Two of these sheets go into each power-module blank, one on either face of a silicon nitride plate, so 200,000 are needed a year. One is later etched into tracks and the other soldered to a cooler.

Taking the plate's centre as datum, each sheet must end up covering a printed field of braze 110 x 128 mm, bonded to its edge. The braze is melted in vacuum at 840 °C and freezes at 780 °C, when the plate is 0.24% larger than when cold; from then on the sheet is held to the plate. There is room for 0.56 mm of thickness.

A track may have at most 40 micro-ohms per square at 20 °C, and the sheet may add 0.015 K/W under 1 cm². It must yield before it pulls on the plate with more than 60 N per millimetre of width.

Oxygen-free copper stays solid at 840 °C, and the firing leaves it soft. Even hardened to about 100 MPa by temperature cycles, a 0.5 mm sheet pulls with only 50 N/mm. It adds 0.013 K/W. Strip of 0.4 mm would give 43 micro-ohms per square, over the limit.

The cut size is smaller than the field. At 780 °C copper has grown about 1.48%, 1.2% more than the plate, and the frozen braze keeps it stretched. A blank of 108.7 x 126.5 mm therefore ends at 110 x 128 mm. It also thins by 2.4%, which brings the track to 35 micro-ohms per square.

At this volume the sheet is blanked from levelled strip, one a stroke, with R 0.3 mm corners to spare the punch. The deburred upper face is brazed, because it is flat right to its edge; the die roll faces outward.

The part in OpenSCAD (millimetres):

```openscad
// Copper sheet. The upper face, deburred and flat to its edge, is brazed; the lower one has the die roll and looks outward.
// The origin is in the middle of the lower face; the plate's centre, the datum, lies straight above it.

$fn = 96;

CORE_W = 114;
CORE_L = 132;
BORDER = 2;  // bare all round once brazed: takes up the 1% either way by which the plate's fired outline strays, and keeps copper and braze 0.7 at least from the edge
COPPER_W = CORE_W - 2 * BORDER;
COPPER_L = CORE_L - 2 * BORDER;
COPPER_T = 0.5;  // stock thickness
COPPER_R = 0.3;  // square corners eased for the blanking punch
GROWTH = 0.012;  // the share by which hot copper outgrows the core; the frozen braze keeps it stretched
SHEET_W = round(COPPER_W / (1 + GROWTH) * 10) / 10;
SHEET_L = round(COPPER_L / (1 + GROWTH) * 10) / 10;

module sheet() {
    linear_extrude(COPPER_T)
        offset(r = COPPER_R)
            square([SHEET_W - 2 * COPPER_R, SHEET_L - 2 * COPPER_R], center = true);
}

sheet();
```
